Two folding blades of a drone's propeller are held between a hub below and this part on top. Each blade turns on a sleeve, and this part must support the sleeves' upper ends.

Datum: the underside, midway between the pivots.

- Pivots at 32 mm to each side. The sleeves are 12 mm across, and their ends may enter this part.
- An M6 bolt passes through each sleeve and reaches 14 mm above the datum. Its nut is up to 8 mm high and 10 mm across flats.
- A spring washer 21 mm across presses on the underside round each sleeve.
- The blades' necks may rise from 17 mm outside each pivot, and swing 100° each way.
- The hub's middle block ends 0.2 mm below the datum, and must not be touched.
- Load: 2.0 kN outward at each pivot, just over half of one blade's pull at full thrust.
- Outdoors, wet.
- 900 needed yearly.

The two pulls are equal and opposite, so this is a tie between two pivots. I mill it from 7075 bar, in two set-ups.

Each sleeve enters a 12 mm recess, 2 mm deep. The bearing pressure is 2,000 N / (12 × 2 mm) = 83 MPa. The sleeve takes the pull, and the bolt, in a 6.6 mm hole, only clamps.

The base is 2.5 mm thick, so the recess would leave just 0.5 mm under the nut. A rib 14 mm wide and 2.5 mm high runs from pivot to pivot, brings that to 3 mm and gives the nut a full seat.

The ends are round, with a radius of 16 mm. They cover the spring washers but stop short of the blades' necks. Between them the waist is 20 mm wide. Through a pivot, 71 mm² of metal is left, which gives 28 MPa in plain tension.

CAD program (FreeCAD, mm):

```python
"""Propeller plate."""

import math

import FreeCAD as App
import Part
from FreeCAD import Vector

CLEAR = {3: 3.4, 4: 4.5, 5: 5.5, 6: 6.6}  # clearance holes
PIVOT_R = 32
PIVOT_D = 12
PIVOT_IN_PLATE = 2
PROP_PLATE_T, PROP_PLATE_R, PROP_PLATE_WAIST, PROP_RIB = 2.5, 16, 20, (14, 2.5)


def rod(d, a, b):
    """A cylinder from a to b."""
    a, b = Vector(a), Vector(b)
    return Part.makeCylinder(d / 2, (b - a).Length, a, b - a)


def both(v):
    return (-v, v)


def make_bone():
    """The plate's outline: two round ends and a waist, with filleted inner corners."""
    r = 8
    y = PROP_PLATE_WAIST / 2
    dx = math.sqrt((PROP_PLATE_R + r) ** 2 - (y + r) ** 2)
    center = Vector(PIVOT_R - dx, y + r, 0)
    on_waist = Vector(center.x, y, 0)
    on_end = center + (Vector(PIVOT_R, 0, 0) - center) * (r / (PROP_PLATE_R + r))
    middle = (on_waist + on_end) * 0.5 - center
    middle = center + middle * (r / middle.Length)

    def at(p, sx, sy):
        return Vector(sx * p.x, sy * p.y, 0)

    edges = []
    for s in both(1):
        edges += [
            Part.LineSegment(at(on_waist, -s, -s), at(on_waist, s, -s)).toShape(),
            Part.Arc(at(on_waist, s, -s), at(middle, s, -s), at(on_end, s, -s)).toShape(),
            Part.Arc(at(on_end, s, -s),
                     Vector(s * (PIVOT_R + PROP_PLATE_R), 0, 0),
                     at(on_end, s, s)).toShape(),
            Part.Arc(at(on_end, s, s), at(middle, s, s), at(on_waist, s, s)).toShape(),
        ]
    return Part.Face(Part.Wire(edges))


def make_slot(length, width, z):
    """A slot along x, with its length from centre to centre."""
    x, r = length / 2, width / 2
    return Part.Face(Part.Wire([
        Part.LineSegment(Vector(-x, -r, z), Vector(x, -r, z)).toShape(),
        Part.Arc(Vector(x, -r, z), Vector(x + r, 0, z), Vector(x, r, z)).toShape(),
        Part.LineSegment(Vector(x, r, z), Vector(-x, r, z)).toShape(),
        Part.Arc(Vector(-x, r, z), Vector(-x - r, 0, z), Vector(-x, -r, z)).toShape(),
    ]))


def make_propeller_plate():
    plate = make_bone().extrude(Vector(0, 0, PROP_PLATE_T))
    rib = make_slot(2 * PIVOT_R, PROP_RIB[0], PROP_PLATE_T).extrude(Vector(0, 0, PROP_RIB[1]))
    plate = plate.fuse(rib).removeSplitter()
    for x in both(PIVOT_R):
        plate = plate.cut(rod(CLEAR[6], (x, 0, 0), (x, 0, PROP_PLATE_T + PROP_RIB[1])))
        plate = plate.cut(rod(PIVOT_D, (x, 0, 0), (x, 0, PIVOT_IN_PLATE)))
    return plate.removeSplitter()


result = make_propeller_plate()
Part.show(result)
```
